Two halves of a wire stripper's head must be held together by a spring, and the user forces them 21.5° apart with every strip, now and then 26°. We want at least 1.2 N·m with the head shut and no more than 3 N·m at 21.5°, or the squeeze gets too hard.

The spring sits on the back, round a 17.2 mm boss on the pivot axis, in a space 10.7 mm deep along that axis. Each half has a grooved rib that takes a straight leg. With the head shut, the leg tips belong 33 mm ahead of the pivot and 8.5 mm to either side of the seam, and the two grooves are 7.65 mm apart in depth. A few hundred strokes a day, 50,000 tools a year.

The torque has to start high and rise little, which asks for a soft spring with plenty of preload. Spring steel wire of 2.8 mm, coiled 2.6 turns on a 22.6 mm mean diameter, gives about 52 N·mm per degree with its legs counted. Preloaded by 27°, it holds 1.4 N·m shut and 2.5 N·m at 21.5°. The program draws the free shape, to which it is wound: 940° of coil, which the preload turns into 967° on a 22 mm mean diameter with the head shut. Wound to that shut shape it would hold nothing shut and give only 1.1 N·m at 21.5°.

At 26° the bending stress is 32 × 2,760 / (π × 2.8³), about 1,280 MPa before the curvature adds its share, so the wire must be a strong grade.

The legs cross, so opening the head winds the coil tighter, the way a torsion spring should be loaded. With the head shut it is 19.2 mm inside, which leaves room to shrink over the boss. Wound at 2.93 mm pitch, the turns close to 2.85 mm under the preload, where they lie almost together and fill 10.45 mm of the depth. Both legs stay straight, to press into their grooves.

CAD program (FreeCAD, mm):

```python
"""Closing spring, drawn free, as it is wound; the sizes below are those with the head shut.

x and y count from the pivot, z from the middle of the handles; the space on the back begins at z = -7.8 and runs toward -z.
"""

import math
import FreeCAD as App
import Part
from FreeCAD import Vector

CLOSER_WIRE = 2.8
CLOSER_R = 11
CLOSER_TURNS = 2
CLOSER_PITCH = 2.85
CLOSER_Z = -9.3
CLOSER_PRELOAD = 27  # degrees that the spring is wound up when its legs go into their grooves
CLOSER_TIP = (-33, 8.5)
CLOSER_ENDS = [(CLOSER_TIP[0], -CLOSER_TIP[1]), CLOSER_TIP]  # the legs cross, so that opening winds the coil tighter


def winding(first, last, radius, turns):
    """Two legs from these points meet a clockwise coil about the origin: the angle of entry, the angle wound, and the legs' lengths."""
    enter, leave = (math.degrees(math.atan2(y, x) + way * math.acos(radius / math.hypot(x, y))) for (x, y), way in ((first, -1), (last, 1)))
    return enter, (enter - leave) % 360 + 360 * turns, [math.sqrt(x**2 + y**2 - radius**2) for x, y in (first, last)]


def leg_tip(radius, angle, length):
    """The tip of a straight leg that meets the coil at this angle; the length is negative for the leg at the clockwise coil's end."""
    a = math.radians(angle)
    return radius * math.cos(a) - length * math.sin(a), radius * math.sin(a) + length * math.cos(a)


ends = CLOSER_ENDS
wire = CLOSER_WIRE
radius = CLOSER_R
turns = CLOSER_TURNS
rise = -CLOSER_PITCH
z = CLOSER_Z

enter, wrap, legs = winding(*ends, radius, turns)
free = wrap - CLOSER_PRELOAD
# Free, the same length of wire makes less coil, on a larger radius and pitch; the legs stay as far apart in depth
radius, rise = radius * wrap / free, rise * wrap / free
ends = [leg_tip(radius, enter, legs[0]), leg_tip(radius, enter - free, -legs[1])]
helix = Part.makeHelix(abs(rise), abs(rise) * free / 360, radius)
helix.rotate(Vector(0, 0, 0), Vector(1, 0, 0), 180)  # runs toward -z
helix.rotate(Vector(0, 0, 0), Vector(0, 0, 1), enter)
helix.translate(Vector(0, 0, z))
coil = helix.Edges[0]
coil_start = coil.valueAt(coil.FirstParameter)
coil_end = coil.valueAt(coil.LastParameter)

start = Vector(*ends[0], z)
leg = Part.LineSegment(start, coil_start).toShape()
last_leg = Part.LineSegment(coil_end, Vector(*ends[1], coil_end.z)).toShape()
path = Part.Wire([leg, coil, last_leg])

profile = Part.Wire(Part.Circle(start, coil_start - start, wire / 2).toShape())
result = path.makePipeShell([profile], True, False, 0)
Part.show(result)
```
